A toy tank's rear wheels each need a stub axle that turns with the wheel, at about 150 rpm. Distances are from the tank's centre plane, along the axle.

The axle drops from above into two greased slots with round bottoms, 3.2 mm wide, in plastic walls. The inner wall spans 11.6 to 12.9 mm, the outer one 28 to 30.7 mm. The wheel's hub starts at 30.9 mm. Its bore is 2.97 mm across and ends on a floor at 45.1 mm.

The track pulls at 40.6 mm with 1.8 N. Allow 30 N there for knocks and hands. The wheel must not pull out sideways. Another unit lies inward, so stay beyond 8 mm.

Two go into each tank, for 100,000 tanks a year.

The worst bending is at the outer wall's edge: 30 N × (40.6 − 30.7) mm = 297 N mm. On a 3 mm round that gives 297 / 2.65 = 112 MPa, which drawn low-carbon steel carries with a wide margin.

Something has to stop the axle from sliding out with the wheel. A head 4.6 mm across and 1 mm thick, just inside the inner wall, does that, since it cannot pass the 3.2 mm slot. At 200,000 a year, upsetting this head from C10C wire is quick and wastes almost nothing, where turning would cut the whole length down from thicker bar.

The head's bearing face lies at 11.4 mm. With the gap at the wheel's hub, that leaves about 0.4 mm of end play. The shank is 3 mm all along and ends at 45.1 mm, on the floor of the wheel's bore, with 0.03 mm of press. A 0.3 mm chamfer leads it in. Overall length is 34.7 mm.

The part in FreeCAD (millimetres):

```python
"""Idler axle."""

import FreeCAD as App
import Part
from FreeCAD import Vector

AXLE_D = 3
AXLE_END = 45.1
IDLER_RIB_X = 11.5
LEAD_IN = 0.3


def shaft_profile(start, *steps):
    """Half the outline (r, z) of a headed steel shaft with chamfered ends. Each step is a diameter and the station where it ends."""
    stations = [start, *(end for _, end in steps)]
    side = [(d / 2, z) for (d, end), begin in zip(steps, stations) for z in (begin, end)]
    (r0, z0), (r1, z1) = side[0], side[-1]
    c0, c1 = min(LEAD_IN, r0 * 0.4, (side[1][1] - z0) * 0.3), min(LEAD_IN, r1 * 0.4)
    return [(0, z0), (r0 - c0, z0), (r0, z0 + c0), *side[1:-1], (r1, z1 - c1), (r1 - c1, z1), (0, z1)]


IDLER_AXLE = shaft_profile(IDLER_RIB_X - 1.1, (4.6, IDLER_RIB_X - 0.1), (AXLE_D, AXLE_END))  # to be knurled where it sits in the wheel's bore, from 30.9 mm to the end; the knurl is not drawn

points = [Vector(r, 0, z) for r, z in IDLER_AXLE]
profile = Part.Face(Part.makePolygon(points + points[:1]))

result = profile.revolve(Vector(0, 0, 0), Vector(0, 0, 1), 360)
Part.show(result)
```
